- A small pale tooth that shows at the back of a toy monster's mouth, low on each side.
- It lies flat on a wing of the throat card, one on each wing. The wings mirror each other.
- Datum: the middle of the throat's bottom edge, with the card laid flat. The wing's lower edge climbs straight from (8, 0) to (48, 28) mm, and its outer edge then rises to (48, 48).
- The fang belongs near the outer lower corner, with its point toward the middle. It must not stick out past the wing, where fingers would peel it off.
- No load. 4,000 a year, and the shop wants a single shape for both sides.

A triangle is enough to read as a fang. Its corners are at (44, 25.5), (34, 18.5) and (40, 27) mm, which gives a long side of 12 mm, a short one of 4 mm, and a sharp point toward the middle.

The long side has the same slope as the wing's lower edge and lies about 0.25 mm inside it. The fang therefore seems to grow from the edge, yet card backs it everywhere and it can be glued over its whole face.

It is plain 0.5 mm card without a fold or hole, so turning it over gives the other side's fang. A steel-rule die with three straight blades cuts it.

The part in build123d (millimetres):

```python
"""Lower fang."""

from math import acos, dist, radians, tan
from build123d import *

CARD = 0.5
TAB_FOLD, TAB_OVERRUN, FOLD_OVERRUN = 20, 1, 4  # a crease runs out past its ends; less so on a short tab
LOWER_FANG = [(44, 25.5), (34, 18.5), (40, 27)]
LOWER_FANG_CARD = LOWER_FANG, [], []


def outline(corners):
    """The face inside a list of corners, rounded where a corner has a radius."""
    points = [Vector(corner[:2]) for corner in corners]
    with BuildSketch(mode=Mode.PRIVATE) as sketch:
        with BuildLine():
            ends = []
            for k, (corner, point) in enumerate(zip(corners, points)):
                back, on = ((points[n % len(points)] - point).normalized() for n in (k - 1, k + 1))
                radius, half = sum(corner[2:]), acos(back.dot(on)) / 2
                ends.append((point + back * radius / tan(half), point + on * radius / tan(half)))
                if radius:
                    TangentArc(*ends[-1], tangent=-back)
            for (_, start), (end, _) in zip(ends, ends[1:] + ends[:1]):
                Line(start, end)
        make_face()
    return sketch.face()


def fold_frame(a, b, angle, radius, thickness):
    """A fold's line, the width of card that bends, and its axis beside that line."""
    line = Plane((*a, 0), x_dir=Vector(b) - Vector(a), z_dir=(0, 0, 1)).location
    width = radians(abs(angle)) * (radius + thickness / 2)
    return line, width, line * Pos(0, -width / 2, thickness + radius if angle > 0 else -radius)


def flap(a, b, angle, radius, thickness=CARD):
    """The move that takes a flap from the flat to where it lies when folded."""
    line, width, axis = fold_frame(a, b, angle, radius, thickness)
    return axis * Rot(angle, 0, 0) * axis.inverse() * line * Pos(0, -width, 0) * line.inverse()


def folded(sheet, a, b, angle, radius, thickness=CARD):
    """The three parts of a card after one more fold: what stays, the bend and the flap."""
    line, width, axis = fold_frame(a, b, angle, radius, thickness)
    overrun = TAB_OVERRUN if dist(a, b) < TAB_FOLD else FOLD_OVERRUN
    zone = Solid.make_box(dist(a, b) + 2 * overrun, width, 3 * CARD, Plane(line * Pos(-overrun, -width / 2, -CARD)))
    stays, moves = sorted(sheet.cut(zone).solids(), key=lambda part: part.distance_to((line * Pos(dist(a, b) / 2, -width, 0)).position))
    root = stays.faces().filter_by(Plane(line * Pos(0, -width / 2, 0) * Rot(90, 0, 0))).sort_by_distance((line * Pos(dist(a, b) / 2, 0, 0)).position)[0]
    bend = Solid.revolve(root, abs(angle), Axis(axis.position, Plane(axis).x_dir * angle))
    return stays, bend, moves.moved(flap(a, b, angle, radius, thickness))


def card(corners, holes, folds, thickness=CARD):
    with BuildPart() as piece:
        with BuildSketch():
            add(outline(corners))
            for x, y, d in holes:
                with Locations((x, y)):
                    Circle(d / 2, mode=Mode.SUBTRACT)
        extrude(amount=thickness, dir=(0, 0, 1))
        for fold in folds:
            stays, bend, moved = folded(piece.part, *fold)
            add(stays, mode=Mode.REPLACE)
            add([bend, moved])
    return piece.part


result = card(*LOWER_FANG_CARD)
```
